A robot sets a fry basket down on the station's rest. The basket's handle carries an aluminium grip block, and this part hangs the block on the rest. Datum: block's front face, midway between its two M4 threads, z up.

- M4 threads at x = ±16, z = 0.
- The rest is a level ledge, 30 wide, its top at z = 13, from 5 to 25 mm in front of the face.
- Four sunk block screws, Ø10, at (±22, 29.5) and (±22, −20.5), must stay reachable.
- The robot's fingers close from both sides to |x| = 33.
- Load: take the full 37 N at the far end of the ledge.
- Hot oil splashes and a dishwasher. 400 a year.

A tongue that lies on the ledge, and a leg to screw it to the block: one piece of 2 mm sheet, laser-cut and folded once. I choose 304 for the oil and the dishwasher, tumbled so that no edge cuts a hand.

The tongue is 26 mm wide, so it drops on the 30 mm ledge with some error to spare, and reaches 28 mm out, past the ledge's far side. Its underside is 13 mm above the screws. With 37 N at 25 mm, the fold sees 37 × 25 / (26 × 2² / 6) = 53 MPa, about a quarter of the yield strength.

The leg widens to 42 mm only at the screws, where it is 14 mm high. So it lies between the two rows of block screws and covers none of them, and it stays 12 mm clear of the fingers. The fold has a 2 mm inner radius, equal to the sheet.

I screw it on with M4x10 button heads, 2.2 mm high. On the 2 mm sheet they end 4.2 mm out from the face, so they pass the ledge with 0.8 mm to spare as the basket comes down. The 4 mm heads of socket screws would stand 6 mm out and reach in to |x| = 12.5, and strike the ledge's near corners, overlapping them by 1 mm in depth and 2.5 mm in width.

The part in CadQuery (millimetres):

```python
"""Hanger. The tongue by which a basket lies on the station's rest.
The block's front face is y = 0 and the tongue points to -y; the brief's z = 0 is z = -143 here."""

import cadquery as cq

CLEAR = {2: 2.4, 2.5: 2.9, 3: 3.4, 4: 4.5, 5: 5.5, 6: 6.6, 8: 9, 10: 11}
HANGER, HANGER_Z, HANGER_SCREWS = (42, 26, 28, 2), (-150, -128), (32, -143)  # width of its leg; width and reach of its tongue; sheet
HANGER_HOLES = [(side * HANGER_SCREWS[0] / 2, HANGER_SCREWS[1]) for side in (1, -1)]  # for M4x10 button heads; socket heads would strike the ledge

(leg, tongue, reach, sheet), (low, high) = HANGER, HANGER_Z
side_view = (
    cq.Workplane("YZ")
    .moveTo(0, low)
    .lineTo(0, high - 2 * sheet)
    .tangentArcPoint((-2 * sheet, high), relative=False)
    .lineTo(-reach, high)
    .lineTo(-reach, high - sheet)
    .lineTo(-2 * sheet, high - sheet)
    .tangentArcPoint((-sheet, high - 2 * sheet), relative=False)
    .lineTo(-sheet, low)
    .close()
)
plate = (
    cq.Workplane("XZ")
    .center(0, HANGER_SCREWS[1])
    .rect(leg, 2 * (HANGER_SCREWS[1] - low))
    .extrude(sheet)
    .edges("|Y")
    .fillet(3)
)
holes = cq.Workplane("XZ").pushPoints(HANGER_HOLES).circle(CLEAR[4] / 2).extrude(sheet)

result = side_view.extrude(tongue / 2, both=True).union(plate).cut(holes)
```
